A cylinder's rod eye hangs on a 40 mm pin between two rough cast cheeks, 53 mm apart. One of these rings on each side keeps the eye's spherical bearing in the middle.
- Datum: the bearing's centre. Its inner ring ends 14 mm out, with a flat land from 40 to 45 mm in diameter.
- The eye is 42 mm wide and tilts a little on the bearing. Its narrower opening is 56 mm across, and it must touch nothing.
- Shim rings, 40 × 50 mm, fill what is left to the cheek. They need about 2.5 mm a side on average, to take up the castings' scatter.
- Side force: up to 2 kN.
- Yearly need: 1000.

The ring has to start deep inside the eye and end outside it. From the bearing's land, 14 mm out, a length of 10 mm brings it to 24 mm. That is 3 mm beyond the eye's side, so shims and cheek stay clear when the eye tilts. It also leaves the 2.5 mm that the shims need before the cheek at 26.5 mm.

The outside is 50 mm, the same as the shims, with 3 mm of air all round in the 56 mm opening. The bore is 41 mm, an easy fit on the pin. The ring then bears on the land from 41 to 45 mm, or 270 mm². At 2 kN that is 7 N/mm², so plain S235 will do.

With a wall of 4.5 mm and a length of 10 mm it is a turned part, and both faces come out parallel.

The model, in CadQuery:

```python
"""Eye washer. z = 0 is the face on the bearing's land, 14 mm out from the bearing's centre, and z points out toward the cheek."""

import cadquery as cq

EYE_WASHER = (50, 10)
ROD_BEARING = (40, 62, 22)

EYE_WASHER_BORE = ROD_BEARING[0] + 1


def make_washer(bore, outside, thickness):
    return cq.Workplane("XY").circle(outside / 2).circle(bore / 2).extrude(thickness)


result = make_washer(EYE_WASHER_BORE, *EYE_WASHER)
```
